- Carries one drone battery, so that a pad worker can slide it in and out without tools.
- Pack: 80 x 195 x 70 mm, 1.95 kg. Two 20 mm straps, 1.2 thick, hold it at y = ±55. It is strapped on at the bench.
- Datum: middle of the pack on the bay floor; the tray goes in toward +y.
- Rails on the floor: 96.8 mm between their faces. Lips reach 3 mm inward, 3.4 mm above the floor.
- Stop at the far end: a bar at y = 101.2, from 6 to 16 mm above the floor. It reaches in from the side of the bay's middle only, and ends at x = -20 (for the other pack, x = 20).
- Lock: an M3 thumb screw into a floor nut at (0, -129). The floor's near edge is at y = -140.
- Load: 48 N in any direction (2.5 g).
- Outdoors; 100 a year.

The rails ask for a flat plate with plain edges: 96 mm wide and 3 thick, with 0.4 mm of play on each side and under the lips. PA12 slides well on the aluminium floor, and a powder print gives the raised ends and the sunk strap ways in one piece.

The straps must pass under the pack without dragging on the floor. Each has a 1.4 mm deep channel in the underside and comes up through slots beside the pack, leaving 5 mm of solid edge for the rails.

A low wall at each end, 60 mm wide and rising to 15 mm, keeps the pack from sliding along the tray. With 48 N spread along its top edge it sees 48 x 12 / 90 = 6.4 MPa. The far one also meets the stop, but only with its last 10 mm. If these took the 48 N alone, they would see 48 x 12 / 15 = 38 MPa. PA12 breaks at about 48 MPa, so the wall holds, with little to spare.

At the near end a 26 mm tongue takes the thumb screw and runs on to y = -160. It is also the pull. A tongue that ends just past the screw, at y = -138, lies flat on the floor, 2 mm short of the floor's edge, and no finger gets under it. This one reaches 20 mm past the edge, so that finger and thumb can grip it. The floor supports the plate along its edges and across its middle, so large windows between the strap ways save mass.

The model, in FreeCAD:

```python
"""Pack tray."""

import FreeCAD as App
import Part
from FreeCAD import Vector

CLEAR = {3: 3.4, 4: 4.5}                    # clearance holes
PACK = (80, 195, 70)
STRAP_Y = 55
STRAP = (20, 1.2)
PACK_TRAY = (96, 202, 3)
TRAY_LOCK_Y = -129
SIDES = (1, -1)


def span(size, middle=0):
    return middle - size / 2, middle + size / 2


def pad(x, y, z, r=0):
    """A rectangle extruded between these limits, with its edges along Z rounded."""
    box = Part.makeBox(abs(x[1] - x[0]), abs(y[1] - y[0]), abs(z[1] - z[0]),
                       Vector(min(x), min(y), min(z)))
    if r:
        upright = [e for e in box.Edges if e.BoundBox.ZLength > 0.5 * box.BoundBox.ZLength]
        box = box.makeFillet(r, upright)
    return box


(wide, long, t), band = PACK_TRAY, STRAP[0] + 3
part = pad(span(wide), span(long), (0, t), 5)
part = part.fuse(pad(span(26), (TRAY_LOCK_Y - 31, 0), (0, t), 6))               # the tongue is also the pull: it ends 20 past the floor's edge
part = part.removeSplitter()
part = part.cut(Part.makeCylinder(CLEAR[3] / 2, t, Vector(0, TRAY_LOCK_Y, 0)))
for i in SIDES:
    part = part.cut(pad((i * 12, i * (PACK[0] / 2 - 5)), span(2 * STRAP_Y - band - 6), (0, t), 6))
    part = part.fuse(pad(span(60), (i * (PACK[1] / 2 + 0.5), i * long / 2), (t, 15))).removeSplitter()
    part = part.cut(pad(span(PACK[0] - 10), (i * (STRAP_Y + band / 2 + 3), i * (long / 2 - 9)), (0, t), 6))
    part = part.cut(pad(span(PACK[0] + 6), span(band, i * STRAP_Y), (0, STRAP[1] + 0.2)))
    for j in SIDES:
        part = part.cut(pad((j * PACK[0] / 2, j * (PACK[0] / 2 + 3)), span(band, i * STRAP_Y), (0, t)))

result = part.removeSplitter()
Part.show(result)
```
